- Closes the battery bay in the flank of a toy microscope's arm and carries the contact that joins two AA cells.
- Toy rules: it opens only with a tool, and its screw stays on the door.
- Datum: midway between the cells, x along the line through them, depth from the outer flank.
- Recess: 46.4 x 18.4 mm, corners 8.8 mm, centred at x = -1.5, 2.4 mm deep. At the +x end a slot 6.6 mm wide runs under the flank to x = 23.8, between 2 and 6 mm deep.
- M2.5 threaded insert at x = -20, its mouth on the recess floor.
- Cells at x = ±7.6; their ends lie 4.2 mm deep.
- Contact: strip 0.2 mm thick, 8 mm wide, 2.2 mm hole at x = 0. Two sprung leaves reach x = ±8.8 and stand 1.8 mm high when fitted; each pushes outward with up to 5 N.
- 100,000 a year.

One screw is enough if the other end hooks in. A tongue 6 mm wide and 1.5 mm thick reaches 1.9 mm past the door's end and slips under the flank. The door is ABS, 46 x 18 x 2.4 mm, flush with the arm and 0.2 mm clear all round.

The screw is an M2.5 with a 1.8 mm waist under its head. Its thread is wound once through a 2.1 mm hole in the door; after that it turns freely on the waist and can't drop out. A well 1.3 mm deep sinks the head.

The contact sits on a 2 mm stud whose end is melted over it, so no loose part falls out with the cells. Ribs 8.2 mm apart keep the strip from turning. Behind each leaf two ramps stop 0.3 mm short of it, so if the toy is dropped, a cell thrown against the door lands on plastic before it overbends the spring.

The part in CadQuery (millimetres):

```python
"""Battery door. z = 0 is its inner face, 2.4 mm deep in the brief's terms, and z points into the arm."""

import cadquery as cq

WALL = 2
SINK = 5.3
CELL_X = 7.6
DOOR_X, DOOR_L, DOOR_W, DOOR_R, DOOR_T, DOOR_TONGUE = -1.5, 46, 18, 8.6, 2.4, 6
DOOR_SCREW = -20
KEEPER_D = 2.1
WELL_H = 1.3
STRIP_T = 0.2
STRIP_W = 8
PEG_D = 2
BRIDGE = [(-CELL_X - 1.2, 1.7), (-2.5, 0), (2.5, 0), (CELL_X + 1.2, 1.7)]


def peg(staked):
    """A stud that holds a contact, before or after its head is melted down."""
    stud = cq.Workplane("XY", origin=(0, 0, -0.5)).circle(PEG_D / 2)
    if staked:
        return stud.extrude(STRIP_T + 0.5).faces(">Z").workplane().circle(1.7).extrude(1)
    return stud.extrude(STRIP_T + (3.4 / PEG_D) ** 2 + 0.5)


def anvil(root, tip):
    """Two ramps close behind a contact's leaf, which take a knock of the cell before the leaf yields."""
    ramp = (
        cq.Workplane("XZ")
        .workplane(offset=1.4)
        .polyline([(root[0] + 1, 0), (tip[0], 0), (tip[0], tip[1] - 0.3)])
        .close()
        .extrude(1.2)
    )
    return ramp.union(ramp.mirror("XZ"))


staked = True

end = DOOR_X + DOOR_L / 2
door = (
    cq.Workplane("XY", origin=(DOOR_X, 0, -DOOR_T))
    .box(DOOR_L, DOOR_W, DOOR_T, centered=(True, True, False))
    .edges("|Z")
    .fillet(DOOR_R)
)

# the screw's thread is wound once through this hole of tapping size, and can't drop back
door = (
    door.faces("<Z")
    .workplane(origin=(DOOR_SCREW, 0, 0))
    .cboreHole(KEEPER_D, SINK, WELL_H)
)

tongue_z = WALL - DOOR_T + 0.1
tongue = cq.Workplane("XY", origin=(end + 0.1, 0, tongue_z)).box(
    3.6, DOOR_TONGUE, 1.2 - tongue_z, centered=(True, True, False)
)

# ribs that keep the bridge straight
ribs = (
    cq.Workplane("XY")
    .pushPoints([(0, -(STRIP_W + 1.4) / 2), (0, (STRIP_W + 1.4) / 2)])
    .rect(4, 1.2)
    .extrude(1)
)

ramps = anvil(*BRIDGE[2:])

result = (
    door.union(tongue)
    .union(ramps)
    .union(ramps.rotate((0, 0, 0), (0, 0, 1), 180))
    .union(ribs)
    .union(peg(staked))
)
```
